Propeller, rotor bell and two bearings of a drone motor meet on this shaft. Heights count from the upper bearing's top face. The bearings have 15 mm bores and lie at 0 to -7 and -28 to -35 mm, with a spacer between their inner rings. The bell has a 19 mm bore from +6 to +18.5 mm, and four M4 threads, evenly spaced on a 27 mm circle. The propeller hub sits at +21 mm, with a 14 mm bore and screws on that same circle. Thrust is up to about 140 N, toward the propeller or away from it, at up to 3,600 rpm. The motor is open to rain. Each drone has twelve, 1,200 a year in all.

Rain reaches the shaft, so it is stainless; 303 turns well. The bearing and bell seats are ground.

A shoulder at height 0 rests on the upper bearing. At the other end an M6 thread takes a screw and washer that clamp both inner rings and the spacer. The shaft stops 0.3 mm short of the lower bearing's face, so the washer presses on the ring and not on the shaft. Thrust is then held both ways.

Above the shoulder the seat is 19.04 mm, a press fit in the bell. A flange, 36 mm across and 2.5 mm thick, fills the gap between bell and propeller. Its four 4.5 mm holes let the propeller's screws through, so they clamp it. A 3 mm spigot centres the hub.

An 11 mm bore, 38 mm deep from the top, takes out about 29 g and leaves a 2 mm wall at the upper bearing.

CAD program (build123d, mm):

```python
"""Motor shaft. z points to the propeller; the upper bearing's top face, height 0 in the brief, lies at z = 45."""

import math
from build123d import *

PITCH = {3: 0.5, 4: 0.7, 5: 0.8, 6: 1, 8: 1.25}
CLEAR = {3: 3.4, 4: 4.5, 5: 5.5, 6: 6.6, 8: 9}
LEAD_IN = 0.4
BEARING_BORE = 15
BEARING_W = 7
JOURNAL = BEARING_BORE + 0.01
LOW_BEARING = 10
TOP_BEARING = 38
SHAFT_SHOULDER = TOP_BEARING + BEARING_W
BELL_BOSS_Z = 63.5
SHAFT_SEAT, SHAFT_FLANGE, SHAFT_SPIGOT, SHAFT_HOLLOW, SHAFT_PRESS, SHAFT_THREAD = 19, 36, 14, 11, 0.04, 13
GLUE = 0.06
PROP_Z = 66
PROP_PCD = 27
SPIGOT_H = 3


def sin(degrees):
    return math.sin(math.radians(degrees))


def cos(degrees):
    return math.cos(math.radians(degrees))


def polar(r, angle, across=0):
    return (r * cos(angle) - across * sin(angle), r * sin(angle) + across * cos(angle))


Z = Vector(0, 0, 1)
UP = (Align.CENTER, Align.CENTER, Align.MIN)
PROP_SCREWS = [polar(PROP_PCD / 2, a) for a in range(45, 360, 90)]


def rod(at, along, d, length, mode=Mode.ADD):
    with Locations(Plane(at, z_dir=along)):
        Cylinder(d / 2, length, align=UP, mode=mode)


def bore(at, along, d, depth):
    rod(at, along, d, depth, Mode.SUBTRACT)


def face_of(points):
    """A polygon that faces up whichever way its corners are listed."""
    area = sum(a[0] * b[1] - a[1] * b[0] for a, b in zip(points, [*points[1:], points[0]]))
    Polygon(*(points if area > 0 else points[::-1]), align=None)


def turned(points):
    """The solid of revolution of (radius, z) corners."""
    with BuildPart(mode=Mode.PRIVATE) as body:
        with BuildSketch(Plane.XZ):
            face_of(points)
        revolve(axis=Axis.Z)
    return body.part


SHAFT_END = LOW_BEARING + 0.3  # short of the bearing's face, so that the washer clamps the rings
SHAFT_LOW_SIDE = [(JOURNAL / 2 - 0.6, SHAFT_END), (JOURNAL / 2, SHAFT_END + 0.6), (JOURNAL / 2, SHAFT_SHOULDER), ((SHAFT_SEAT + SHAFT_PRESS) / 2 - LEAD_IN, SHAFT_SHOULDER),
                  ((SHAFT_SEAT + SHAFT_PRESS) / 2, SHAFT_SHOULDER + LEAD_IN), ((SHAFT_SEAT + SHAFT_PRESS) / 2, BELL_BOSS_Z), (SHAFT_FLANGE / 2, BELL_BOSS_Z), (SHAFT_FLANGE / 2, PROP_Z)]
SHAFT_TOP_SIDE = [((SHAFT_SPIGOT - GLUE) / 2 - LEAD_IN, PROP_Z + SPIGOT_H), ((SHAFT_SPIGOT - GLUE) / 2, PROP_Z + SPIGOT_H - LEAD_IN), ((SHAFT_SPIGOT - GLUE) / 2, PROP_Z), (SHAFT_FLANGE / 2, PROP_Z)]
SHAFT_HOLLOW_L = 38

with BuildPart() as shaft:
    add(turned([(0, SHAFT_END), *SHAFT_LOW_SIDE, *SHAFT_TOP_SIDE[-2::-1], (0, PROP_Z + SPIGOT_H)]))
    bore((0, 0, PROP_Z + SPIGOT_H), -Z, SHAFT_HOLLOW, SHAFT_HOLLOW_L)
    bore((0, 0, SHAFT_END), Z, 6, SHAFT_THREAD)
    bore((0, 0, SHAFT_END), Z, 6 - PITCH[6], PROP_Z - SHAFT_END)  # the tap drill runs through into the hollow
    for x, y in PROP_SCREWS:
        bore((x, y, BELL_BOSS_Z), Z, CLEAR[4], PROP_Z - BELL_BOSS_Z)

result = shaft.part
```
